Table tennis balls of 40.0 to 40.6 mm, pushed in a column with up to 18 N, must turn from level to upright in a closed passage under a robot's deck, and this is the right half of it, split on the plane through both axes. The level axis runs 51.5 mm below the deck's underside and comes from a feed bowl whose socket, 47 mm wide at the axis and 8.5 mm deep, has its shoulder 109.1 mm from the upright axis; the upright end meets the deck, where an M3 screw goes up into an insert 26.3 mm to the right of the axis. The left half brings four 2.9 mm tapping screws from its side at (92, ±27.5), (33.5, 33.5) and (-5.5, -5.5), out from the upright and up from the level axis, and 20,000 right halves are needed a year in dry, dusty rooms.

Friction in the bend adds straight to the push on the column, so I choose acetal, which is slippery and needs no grease that would catch dust.

The bore is 42 mm, 1.4 mm over the largest ball. The bend's radius is 48 mm, nearly all that the 51.5 mm under the deck allows. With 2 mm walls the tube is 46 mm outside and enters the bowl's socket with 0.5 mm at each side, 0.8 mm short of its shoulder.

Split lengthwise, the curved bore is an open trough that a plain two-part mould can form. Four lugs outside the tube carry pilot posts for the screws. Each has a 1.5 mm spigot that enters the left half, so the two troughs line up and leave no step for a ball to catch on.

At the top a 3 mm fork takes the deck's screw. Its slot opens outward, in the mould's direction, so it needs no slide.

The model, in CadQuery:

```python
"""Duct right. The origin lies on the upright axis, 65.5 mm below the level axis; +y runs toward the bowl, and the half is drawn on the +x side, then mirrored to -x, its right."""

import math
import cadquery as cq

FEED_Y = 186
BORE, BEND = 42, 48
TRACK_Z = 65.5
ORBIT = 44.5
OUTLET_RUN = math.sqrt(FEED_Y**2 - ORBIT**2)
DECK_T = 3
DRAFT = 0.7  # degrees
PILOT = 2.35
CLEAR = 3.2
SEAT = 2.5
BOSS = 6
WELL_BOSS = 9
SPIGOT = 1.5
DECK_Z = 120
DECK_UNDER = DECK_Z - DECK_T
OUTLET_END = -72
DUCT_WALL = 2
DUCT_END = OUTLET_RUN + OUTLET_END - 0.3
DUCT_SCREWS = [(92, 38, 90), (92, 93, -90), (33.5, 99, 225), (-5.5, 60, 45)]  # y, z, way to the tube
SOCKET_SCREW_R = 26.3


def cone(d, a, b, y, z):
    """A post along +x, of diameter d at x = a, that narrows toward x = b."""
    tip = d / 2 - math.tan(math.radians(DRAFT)) * (b - a)
    return cq.Workplane(obj=cq.Solid.makeCone(d / 2, tip, b - a, cq.Vector(a, y, z), cq.Vector(1, 0, 0)))


def duct_bar(d):
    """A round bar in the plane x = 0: upright at y = 0, round the bend, then level past the duct's end."""
    foot = cq.Plane(origin=(0, 0, TRACK_Z + BEND), xDir=(-1, 0, 0), normal=(0, 0, 1))
    level = cq.Plane(origin=(0, BEND, TRACK_Z), xDir=(-1, 0, 0), normal=(0, 1, 0))
    arc = cq.Workplane(foot).circle(d / 2).revolve(90, (0, -BEND), (-1, -BEND))
    upright = cq.Workplane(foot).circle(d / 2).extrude(DECK_Z - TRACK_Z - BEND)
    return arc.union(upright).union(cq.Workplane(level).circle(d / 2).extrude(DUCT_END + 5 - BEND))


duct = duct_bar(BORE + 2 * DUCT_WALL).intersect(
    cq.Workplane("YZ", origin=(0, -40, 20))
    .rect(DUCT_END + 40, DECK_UNDER - 20, centered=False)
    .extrude(30, taper=DRAFT)
)

# fork for the deck's screw
duct = duct.union(
    cq.Workplane("YZ", origin=(20, 0, DECK_UNDER - 1.5))
    .rect(12, 3)
    .extrude(SOCKET_SCREW_R + 4.5 - 20, taper=DRAFT)
)
mouth = CLEAR / 2 + math.tan(math.radians(DRAFT)) * (35 - SOCKET_SCREW_R)
fork = cq.Workplane("XY", origin=(0, 0, DECK_UNDER - 4))
duct = duct.cut(
    fork.center(SOCKET_SCREW_R, 0)
    .circle(CLEAR / 2)
    .extrude(4)
    .union(
        fork.polyline([(SOCKET_SCREW_R, -CLEAR / 2), (35, -mouth), (35, mouth), (SOCKET_SCREW_R, CLEAR / 2)])
        .close()
        .extrude(4)
    )
)

# Lugs at the parting of two halves: the screws pass through the other half and cut into this one.
lug_d = WELL_BOSS - 0.6
for y, z, way in DUCT_SCREWS:
    seat = cq.Workplane("YZ", origin=(0, y, z))
    web = seat.transformed(rotate=(0, 0, way)).center(3.5, 0).rect(7, lug_d).extrude(SEAT)
    duct = (
        duct.union(web.union(seat.circle(lug_d / 2).extrude(SEAT)))
        .union(cone(BOSS + 0.4, 0, 6.5, y, z))
        .union(seat.circle((BOSS - 0.1) / 2).extrude(-SPIGOT))
    )

duct = duct.cut(duct_bar(BORE))
for y, z, way in DUCT_SCREWS:
    duct = duct.cut(cone(PILOT, -SPIGOT, 6.5, y, z))

result = duct.mirror("YZ")
```
